Gas springs push a hinged aircraft canopy open. They must not be the end stop, because that would wear them out. A link beside each spring has to end the travel at 75°.

- The link joins two pins, one on the canopy and one on the frame. Both are shoulder screws, 10 mm in diameter with a shoulder 10 mm long, and their heads and brackets close both sides.
- Pin distance: 269.5 mm with the canopy shut and 503.2 mm at 75°.
- The link must not hinder the canopy anywhere between, nor touch its stop when shut.
- Pull at the stop: 240 N from the springs; allow 1,000 N for gusts.
- Outdoor use, without lubrication.
- 40 a year.

A slotted bar does this with no moving part of its own. One pin sits in a round hole, and the other runs along a slot until it meets the end.

The slot's end lies 503.1 mm from the hole. With 0.3 mm of play taken up at the two pins, contact comes at 503.4 mm, within 0.2 mm of the distance at 75°. The other end is at 259.5 mm, 10 mm beyond the pin's shut position, so the canopy closes freely.

I cut the bar by laser from 9.53 mm 6061-T6. That thickness fits the 10 mm shoulder with about half a millimetre of side play, and it gives the pin a broad face to bear on. The bar is 26 mm wide, which leaves 7.85 mm beside the slot. Those two strips total 150 mm², so 1,000 N makes 7 MPa. The bare alloy stands up to weather; rubbing at the pins needs a trial.

The part in build123d (millimetres):

```python
"""Stay. The end of its slot stops the open canopy before the gas spring is fully out."""

import math
from build123d import *

SHEET = 1.52
PLATE = 4.76
BLOCK = 9.53
FRAME_H = 358
SLIP = 0.3
DECK_TOP = FRAME_H + SHEET
SEAL_GAP = 6
RING_Z = DECK_TOP + SEAL_GAP
RING_TOP = RING_Z + PLATE
HINGE_Y = 800
HINGE_RISE = 11
OPENS = 75
PIN_D = 10
HINGE_Z = RING_TOP + HINGE_RISE
STRUT_Y = 644
STRUT_RISE = 15
STRUT_L = 485
STRUT_SPARE = 4
STRUT_LEAN = 37
STAY_OFF = 36
STAY_W = 26


def polar(radius, degrees):
    return radius * math.cos(math.radians(degrees)), radius * math.sin(math.radians(degrees))


HINGE, STRUT_TOP = Vector(0, HINGE_Y, HINGE_Z), Vector(0, STRUT_Y, RING_TOP + STRUT_RISE)
STRUT_FOOT = HINGE + (STRUT_TOP - HINGE).rotate(Axis.X, -OPENS) - Vector(0, *polar(STRUT_L - STRUT_SPARE, 90 - STRUT_LEAN))
STAY_TOP, STAY_FOOT = STRUT_TOP - (0, STAY_OFF, 0), STRUT_FOOT + (0, *polar(STAY_OFF, 180 - STRUT_LEAN))
STAY_SHUT, STAY_OPEN = STAY_FOOT - STAY_TOP, STAY_FOOT - HINGE - (STAY_TOP - HINGE).rotate(Axis.X, -OPENS)

start, end = STAY_SHUT.length - PIN_D, STAY_OPEN.length - SLIP / 2
with BuildPart() as stay:
    with BuildSketch():
        SlotCenterPoint((end / 2, 0), (0, 0), STAY_W)
        SlotCenterPoint(((start + end) / 2, 0), (end, 0), PIN_D + SLIP, mode=Mode.SUBTRACT)
    extrude(amount=BLOCK)
    Hole((PIN_D + SLIP) / 2)

result = stay.part
```
